A carrier robot has one such arm on each side; it swings ±5 degrees and shares the load between wheels. 300 a year, preferably one part for both sides. Datum: pivot axis and arm's mid-plane; y rear, z up, mm.

- Pivot: 12 mm pin in a fork 44.4 wide, through flanged bushes of 16 outside diameter, flanges 2 thick.
- Hub motor shaft at (116, 28.5): 16 diameter, flats 14 apart, inserted from below, held by a cap with four M6 screws at ±11 across, ±16 along. 320 N up, 70 outboard; 15 N m.
- Caster support, 76 long, under z = 42, centred at y = -72: four M6 screws, ±11 across, ±15 along. 500 N up, 26 outboard, up to 20 forward.
- A second arm's 16 mm roller, in a 17 wide slot at (78, 72), pushes down with 300 N and slides along y.
- Rubber stops, 25 diameter: top at (70, -7), underside at (54, 100).
- Motor leads tied outboard at (54, 28.5).
- Outboard room: 21.

Pivot, shaft and roller lie in one plane, so the arm is a 40 mm thick profile milled from aluminium 6061-T6. With the two bush flanges it fills the fork less 0.4 mm. It is symmetrical about its mid-plane, with a lead-clip thread on both flanks, so one part serves left and right.

The shaft rises into a slot 16.04 mm wide with a round end. Its lower flat stands 0.5 mm proud of the seat, so the cap clamps the shaft and not the arm. The M6 threads are 14 mm deep.

The roller runs in an open jaw 16.1 mm wide. Round it the arm is thinned to 15 mm, 1 mm clear of the other arm's slot on each side.

The caster's pad is 21 mm thick. At its root, 500 N on a 60 mm lever gives about 10 MPa in bending. The faces that meet the stops slope by 5 degrees, so they land flat at the end of travel. Inside corners of the profile are R7 for the cutter, except the one under the caster's pad. There R7 would reach 1.2 mm past the support's rear edge and stand 0.1 mm proud, so the support wouldn't seat flat. This one corner is R4, which ends 0.9 mm short of the support and needs a cutter of 8 mm or less.

The model, in CadQuery:

```python
"""Drive rocker. The motor's shaft bears up into its seat, and the jaw ahead of the seat takes the roller. Either flank takes the clip for the motor's leads.
It is drawn from the side: x runs to the rear and y up, from the floor under the motor's shaft, so that the pivot lies at (-116, 54). z runs across, from the mid-plane."""

import math
import cadquery as cq

WALL = 3
SKIRT_Z = 25
LOWER_TOP = 187
BASE_Z = SKIRT_Z + WALL
BASE_T = 4
BASE_TOP = BASE_Z + BASE_T
DECK_TOP = LOWER_TOP - WALL
DECK_T = 5
DECK_Z = DECK_TOP - DECK_T
M6_DEPTH = 14
CLEAR = {3: 3.4, 4: 4.5, 5: 5.5, 6: 6.6, 8: 9}
PITCH = {3: 0.5, 4: 0.7, 5: 0.8, 6: 1, 8: 1.25}
TAP_DRILL = {3: 2.5, 4: 3.3, 5: 4.2, 6: 5, 8: 6.8}
WHEEL_D = 165
AXLE_Z = WHEEL_D / 2
SHAFT_D = 16
CASTER_Y = 188
CASTER_HEIGHT = 86
SUPPORT, SUPPORT_HOLES = (98, 76, 10), (22, 30)
ROCKER_T = 40
FRONT_PIVOT_Y = -116
PIVOT_Z = 54
SWING = 5
ARM, KNEE, PAD_T, PAD_END, ROCKER_FILLET, ROCKER_EDGE = 28, 18, 21, 24, 7, 3
PAD_FILLET = 4  # the inside corner under the pad ends short of the caster support, which seats flat
PAD_Z = CASTER_HEIGHT + SUPPORT[2]
SEAT_Z, SEAT_LENGTH, SHAFT_SLOT = AXLE_Z - 6.5, 54, 16.04  # the shaft's lower flat stands 0.5 proud of the seat
LINK_Y = -38
LINK_Z = 126
LINK_ROLL = 12
JAW, JAW_END, TAIL_Z, TONGUE_T, TONGUE_FROM, TONGUE_RELIEF = 16.1, -18, 102, 15, -64, 64
BUSH_SEAT = 16
BUFFER_D = 25
END_STOP = 15
END_STOP_Y = -46
BUMP_STOP = 25
BUMP_STOP_Y = -62
CLAMP_SCREWS = (22, 32)
ROCKER_CLIP_Y, ROCKER_CLIP_DEPTH = -62, 8  # the motor's leads are tied to the rocker's flank


def four(x, y):
    """The four corners of a rectangle about the middle."""
    return [(-x, -y), (x, -y), (-x, y), (x, y)]


def drilled_depth(size, depth):
    return depth + 4 * PITCH[size]


def blind_thread(size, depth):
    """A tapped blind hole with its chamfer and the drill's point, from z = 0 downward."""
    core, deep = TAP_DRILL[size] / 2, drilled_depth(size, depth)
    point = core / math.tan(math.radians(59))
    return (
        cq.Workplane("XZ")
        .polyline([(0, 0), (size / 2 + 0.3, 0), (size / 2, -0.3), (size / 2, -depth), (core, -depth), (core, -deep), (0, -deep - point)])
        .close()
        .revolve(360, (0, 0, 0), (0, 1, 0))
    )


def swung(y, z, angle):
    """The point of the drive rocker that comes to (y, z) when it has swung by that angle."""
    dy, dz, a = y - FRONT_PIVOT_Y, z - PIVOT_Z, math.radians(-angle)
    return (
        FRONT_PIVOT_Y + dy * math.cos(a) - dz * math.sin(a),
        PIVOT_Z + dy * math.sin(a) + dz * math.cos(a),
    )


def arm(start, end, width=ARM):
    dx, dy = end[0] - start[0], end[1] - start[1]
    return (
        cq.Workplane("XY", origin=((start[0] + end[0]) / 2, (start[1] + end[1]) / 2, 0))
        .slot2D(math.hypot(dx, dy) + width, width, math.degrees(math.atan2(dy, dx)))
        .extrude(ROCKER_T / 2, both=True)
    )


def rounded(body, points, radius):
    """The body with its upright edges nearest to the points rounded."""
    edges = [body.edges("|Z").edges(cq.selectors.NearestToPointSelector((x, y, 0))).val() for x, y in points]
    return body.newObject(edges).fillet(radius)


# From the pivot up to the pad that the caster support is screwed under
knee, pad_end, pad_top = FRONT_PIVOT_Y - KNEE, -CASTER_Y - PAD_END, PAD_Z + PAD_T
rise = pad_top - ARM / 2 - PIVOT_Z
length = math.hypot(KNEE, rise)
side_x, side_y = ARM / 2 * rise / length, ARM / 2 * KNEE / length
pad_corner = FRONT_PIVOT_Y - side_x - KNEE * (PAD_Z - PIVOT_Z + side_y) / rise

limb = (
    cq.Workplane("XY")
    .moveTo(pad_end, PAD_Z)
    .lineTo(pad_end, pad_top)
    .lineTo(knee, pad_top)
    .tangentArcPoint((knee + side_x, PIVOT_Z + rise + side_y), relative=False)
    .lineTo(FRONT_PIVOT_Y + side_x, PIVOT_Z + side_y)
    .tangentArcPoint((FRONT_PIVOT_Y - side_x, PIVOT_Z - side_y), relative=False)
    .lineTo(pad_corner, PAD_Z)
    .close()
    .extrude(ROCKER_T / 2, both=True)
)

half, pad, low, high = SEAT_LENGTH / 2, BUFFER_D / 2 + 2, BASE_TOP + END_STOP, DECK_Z - BUMP_STOP
belly = [swung(y, low, -SWING) for y in (FRONT_PIVOT_Y, END_STOP_Y + pad)]
crown = [swung(y, high, SWING) for y in (JAW_END - 8, BUMP_STOP_Y - pad - 2)]

body = (
    cq.Workplane("XY")
    .polyline([
        *belly, (belly[1][0], SEAT_Z), (half, SEAT_Z), (half, TAIL_Z), (JAW_END, TAIL_Z), (JAW_END, crown[0][1]), crown[1],
        (FRONT_PIVOT_Y + ARM / 4, PIVOT_Z),
    ])
    .close()
    .extrude(ROCKER_T / 2, both=True)
    .union(limb)
)

# The inside corners are rounded for the cutter, and the outside corners broken
body = rounded(body, [(pad_corner, PAD_Z)], PAD_FILLET)
body = rounded(
    body,
    [(-105, 64), (-103, 48), (belly[1][0], SEAT_Z), (JAW_END, TAIL_Z)],  # the first two are where the limb meets the body
    ROCKER_FILLET,
)
body = rounded(
    body,
    [(pad_end, PAD_Z), (pad_end, pad_top), belly[1], (half, SEAT_Z), (half, TAIL_Z), (JAW_END, crown[0][1]), crown[1]],
    ROCKER_EDGE,
)

# The seat of the pivot's bushes
body = body.cut(
    cq.Workplane("XY").center(FRONT_PIVOT_Y, PIVOT_Z).circle(BUSH_SEAT / 2).extrude(ROCKER_T, both=True)
)
body = body.edges("%CIRCLE").filter(lambda e: abs(e.radius() - BUSH_SEAT / 2) < 1e-3).chamfer(0.6)

# The shaft's seat and the roller's jaw
body = body.cut(arm((0, AXLE_Z), (0, SEAT_Z - SHAFT_D), SHAFT_SLOT))
body = body.cut(arm((LINK_Y - LINK_ROLL, LINK_Z), (JAW_END + JAW, LINK_Z), JAW))

# The holes for the caster support's screws
body = body.cut(
    cq.Workplane("XZ", origin=(-CASTER_Y, pad_top, 0))
    .rarray(SUPPORT_HOLES[1], SUPPORT_HOLES[0], 2, 2)
    .circle(CLEAR[6] / 2)
    .extrude(PAD_T)
)

# What is cut from each side of the drive rocker's jaw, to let it into the second arm's slot
relief = (
    cq.Workplane("XY", origin=(TONGUE_FROM, TAIL_Z, TONGUE_T / 2))
    .rect(TONGUE_RELIEF, TONGUE_RELIEF, centered=False)
    .extrude(ROCKER_T)
    .edges("|Z")
    .fillet(ROCKER_FILLET)
)
body = body.cut(relief).cut(relief.mirror("XY"))

clamp_thread = blind_thread(6, M6_DEPTH).rotate((0, 0, 0), (1, 0, 0), 90)
for z, x in four(CLAMP_SCREWS[0] / 2, CLAMP_SCREWS[1] / 2):
    body = body.cut(clamp_thread.translate((x, SEAT_Z, z)))

clip_thread = blind_thread(4, ROCKER_CLIP_DEPTH).translate((ROCKER_CLIP_Y, AXLE_Z, ROCKER_T / 2))
body = body.cut(clip_thread).cut(clip_thread.mirror("XY"))

result = body
```
